A small planetary reducer in a powered hip joint needs its fixed outer gear. All positions are from the reducer's axis.

- Planets: three, 42 teeth, module 0.5, 20 degrees, profile shift -0.4, 6.4 mm wide, with their centres at 13.5 mm radius.
- Seat: a bore of 52.02 mm in an aluminium housing. There are 7 mm between the housing's lip and the next bearing's outer ring, which must find a firm shoulder here.
- A 2 mm pin comes in radially at half that width. Its inner end stands 25 mm from the axis.
- Output torque: 12.5 N·m at peak, of which this gear holds 96/108, or 11.1 N·m, in both directions.
- Greased for life, and up to about 70 °C.
- 1,600 a year.

Planets with 42 teeth at 13.5 mm need a ring of 42 + 2 x 13.5 / 0.5 = 96 teeth. Their roots lie at 24.4 mm radius. With an outside of 51.99 mm for bonding, only 1.6 mm of wall is left behind them. So thin a ring would go oval if it were hardened after cutting. I turn it from 42CrMo4 tube already quenched and tempered to 30 HRC, and broach the teeth last.

Each planet presses with 11,100 / 24 / 3 = 154 N, which is 154 x 2.5 / (6.4 x 0.5) = 120 MPa at a tooth's root, with 2.5 for the tooth's form. The bond carries 11,100 / 26 = 427 N on 1,140 mm², or 0.4 MPa; the pin is there in case it lets go.

The pin's hole is 2.2 mm wide and blind. It ends 0.5 mm short of the tooth roots, so it doesn't open into the gear room. The ring fills the full 7 mm and so gives the bearing its shoulder.

The model, in CadQuery:

```python
"""Ring gear."""

import cadquery as cq
from math import acos, cos, degrees, pi, radians, sin, tan

MODULE, PRESSURE, SHIFT, BACKLASH = 0.5, 20, 0.4, 0.03
RING_TEETH = 96
SLIP = 0.03
BOND = 0.04
SNUG = 0.02
LEAD_IN = 0.3
REAR_BEARING = (40, 52, 7)
REAR_SEAT = REAR_BEARING[1] + SNUG
RING_Z, RING_W = 21, 7
RING_PIN_D, RING_PIN_L = 2, 3
STATOR_BORE = 56


def polar(r, angle):
    return r * cos(radians(angle)), r * sin(radians(angle))


def gear_face(teeth, shift, tip, root, backlash):
    """An involute wheel with a tooth on +x."""
    pitch = MODULE * teeth / 2
    base = pitch * cos(radians(PRESSURE))

    def half(r):
        involute = lambda a: tan(a) - a
        return degrees((pi / 2 + 2 * shift * tan(radians(PRESSURE)) - backlash / MODULE) / teeth + involute(radians(PRESSURE)) - involute(acos(base / r)))

    middle = root + 0.4 * (tip - root)
    face = cq.Workplane("XY").moveTo(*polar(root, half(root) - 360 / teeth))
    for at in (360 * k / teeth for k in range(teeth)):
        face = (
            face.lineTo(*polar(root, at - half(root)))
            .threePointArc(polar(middle, at - half(middle)), polar(tip, at - half(tip)))
            .threePointArc(polar(tip, at), polar(tip, at + half(tip)))
            .threePointArc(polar(middle, at + half(middle)), polar(root, at + half(root)))
        )
    return face.close()


RING_D = REAR_SEAT - SLIP  # bonded
RING_TIP = MODULE * (RING_TEETH / 2 - 1 - SHIFT)


def ring_spaces():
    """The room inside the ring, with one of the ring's teeth on +x."""
    return (
        gear_face(RING_TEETH, -SHIFT, MODULE * (RING_TEETH / 2 + 1.2 - SHIFT), RING_TIP, -BACKLASH)
        .extrude(RING_W)
        .rotate((0, 0, 0), (0, 0, 1), 180 / RING_TEETH)
        .translate((0, 0, RING_Z))
    )


ring_pin = (
    cq.Workplane("YZ", origin=(STATOR_BORE / 2 - BOND, 0, RING_Z + RING_W / 2))
    .circle((RING_PIN_D + 0.2) / 2)
    .extrude(-(RING_PIN_L + 0.05))
)

ring = (
    cq.Workplane("XY", origin=(0, 0, RING_Z))
    .circle(RING_D / 2)
    .extrude(RING_W)
    .faces("<Z")
    .edges()
    .chamfer(LEAD_IN)
    .cut(ring_spaces())
    .cut(ring_pin)
)

result = ring
```
